The front window of our anaerobic chamber must seal against its steel frame. The gas inside contains 5% hydrogen and stands at most 500 Pa above the room. Please design the seal between them.

Measure from the knee, where the frame leans back 45° over an outside radius of 11.9 mm. The opening is 1,066 mm wide. It reaches 297 mm down from the knee and 419 mm up the slope. The rigid pane follows the same bend and overlaps the frame by 20 mm on all four sides. Clamp strips press on the outer 10 mm of the pane and come to a stop with it 2.8 mm off the frame. Their M5 studs stand 7 mm outside the pane's edge, centre to edge.

The frame is welded sheet, so expect it to be slightly uneven. The seal's edge gets wiped with mild disinfectant. Quantity: 100 a year.

The clamp strips fix the gap at 2.8 mm, so the seal's thickness sets its squeeze. Sponge 4 mm thick is squeezed by (4 - 2.8)/4 = 30%. At 3 mm it would be only 7%, which leaves 0.2 mm for an uneven welded frame.

The material is closed-cell EPDM sponge. It is soft enough for a few strips to close it all round, its closed cells keep gas from seeping through, and it withstands mild disinfectant.

The gasket is one ring, 20 mm wide, that fills the whole overlap of pane and frame. It has no joints at the corners where gas could leak. It needs no stud holes either, because the studs stand outside the pane.

It is cut flat from sheet. Sponge this soft follows the 11.9 mm radius at the knee by itself, so no moulded corner is needed for 100 a year.

CAD program (build123d, mm):

```python
"""Window gasket. Closed-cell sponge, squeezed 30% when the strips land on the frame.

The origin is 360 below the knee, on the frame's front face at the middle of its width; z points up.
"""

from math import cos, radians, sin
from build123d import *

SHELL_T = 1.9
SKIRT = 25
KNEE = 360
TOP = 685
SLOPE = 45
KNEE_R = 10
FRAME_HALF = 571
FRAME_W = 38
SLANT_END = (TOP - KNEE) / sin(radians(SLOPE)) - 3
SPONGE_T = 4
PANE_IN = 18
CUT = Mode.SUBTRACT


def polar(r, angle):
    return Vector(r * cos(radians(angle)), r * sin(radians(angle)))


def beside(points, distance):
    """A polyline moved to its left."""
    points = [Vector(p) for p in points]
    lefts = [Vector(0, 0, 1).cross(b - a).normalized() for a, b in zip(points, points[1:])]
    return [p + (m + n) * distance / (1 + m.dot(n)) for p, m, n in zip(points, lefts[:1] + lefts, lefts + lefts[-1:])]


def up_slope(s):
    return Vector(0, KNEE) + polar(s, SLOPE)


def round_corner(sketch, point, radius):
    fillet(sketch.vertices().sort_by_distance(Vector(point))[0], radius)


def folded(plane, points, length, t, radii=None):
    """A folded sheet that lies left of the points; inside radii are one thickness unless given."""
    near, far = beside(points, 0), beside(points, t)
    with BuildPart() as sheet:
        with BuildSketch(plane) as section:
            Polygon(*near, *far[::-1], align=None)
            for i, r in enumerate(radii or [t] * (len(points) - 2), 1):
                turns_left = (near[i] - near[i - 1]).cross(near[i + 1] - near[i]).Z > 0
                round_corner(section, far[i] if turns_left else near[i], r)
                round_corner(section, near[i] if turns_left else far[i], r + t)
        extrude(amount=length)
    return sheet.part


def window_opening():
    half = FRAME_HALF - FRAME_W
    line = beside([(0, SKIRT + FRAME_W), (0, KNEE), up_slope(SLANT_END - FRAME_W)], -5)
    add(folded(Plane.YZ.offset(-half), line, 2 * half, 12), mode=CUT)


def over_frame(gap, t):
    """A sheet of the window's size, bent over the knee of the frame."""
    half = FRAME_HALF - PANE_IN
    line = beside([(0, SKIRT + PANE_IN), (0, KNEE), up_slope(SLANT_END - PANE_IN)], gap)
    return folded(Plane.YZ.offset(-half), line, 2 * half, t, [KNEE_R + SHELL_T + gap])


with BuildPart() as gasket:
    add(over_frame(0, SPONGE_T))
    window_opening()

result = gasket.part
```
